- A small finger grip that stands in the middle of a control dial on a toy handset. The child can pull it out and put a cross axle of his own there.
- Datum: the dial's top face, on its axis.
- The dial's hole: a cross for axles of 4.8 over arms of 1.8, tight by 0.03, 6.2 deep.
- Around its mouth is a sunk cross, 0.4 deep, 8.2 over arms of 3.4.
- It may rise 14 mm over the dial.
- Load: fingertips, in any direction, and being pulled out many times.
- For children from six; no sharp edges.
- Needed: 200,000 a year.

The hole already grips a standard axle, so the pin's foot is a stub of one: 4.8 over arms of 1.8, with a bevelled end. It goes 6.0 deep and leaves 0.2 under it. What seats the pin is a round collar of 4.8, which just fits between the corners of the sunk cross and rests on its floor.

Above the collar a 3.2 neck carries a ball of 5.8, centred 4.4 over the dial. The neck lets fingertips get under the ball to pull, and the whole rises only 7.3.

ABS is moulded with the pin lying down, parted through one pair of arms, so that cross, neck and ball all draw without slides. A solid ball would sink as it cools. It is therefore cored from both sides with 1.8 holes, which leave a web of 1.2.

The model, in FreeCAD:

```python
"""Ball pin. A finger ball on a stub of cross axle; z = 0 is the dial's top."""

import math

import FreeCAD as App
import Part
from FreeCAD import Vector

CROSS_D = 4.8
CROSS_ARM = 1.8
DIAL_SOCKET = 6.2
BALL_D, BALL_Z, NECK_D = 5.8, 4.4, 3.2

foot = -DIAL_SOCKET + 0.2
pin = Part.makeCone(CROSS_D / 2 - 0.5, CROSS_D / 2, 0.7, Vector(0, 0, foot)).multiFuse([
    Part.makeCylinder(CROSS_D / 2, 0.6 - (foot + 0.7), Vector(0, 0, foot + 0.7)),
    Part.makeCone(CROSS_D / 2, NECK_D / 2, 0.6, Vector(0, 0, 0.6)),
    Part.makeCylinder(NECK_D / 2, BALL_Z - 1.2, Vector(0, 0, 1.2)),
    Part.makeSphere(BALL_D / 2, Vector(0, 0, BALL_Z)),
])

# four corners cut away leave the cross below the collar
for x in (-CROSS_ARM / 2 - CROSS_D, CROSS_ARM / 2):
    for y in (-CROSS_ARM / 2 - CROSS_D, CROSS_ARM / 2):
        pin = pin.cut(Part.makeBox(CROSS_D, CROSS_D, -0.4 - (foot - 1), Vector(x, y, foot - 1)))

depth = BALL_D / 2 - 0.6
floor_r = 1.8 / 2 - depth * math.tan(math.radians(2))
for side in (-1, 1):  # the ball is cored from both sides
    mouth = Vector(0, side * BALL_D / 2, BALL_Z)
    pin = pin.cut(Part.makeCone(1.8 / 2, floor_r, depth, mouth, Vector(0, -side, 0)))

result = pin
Part.show(result)
```
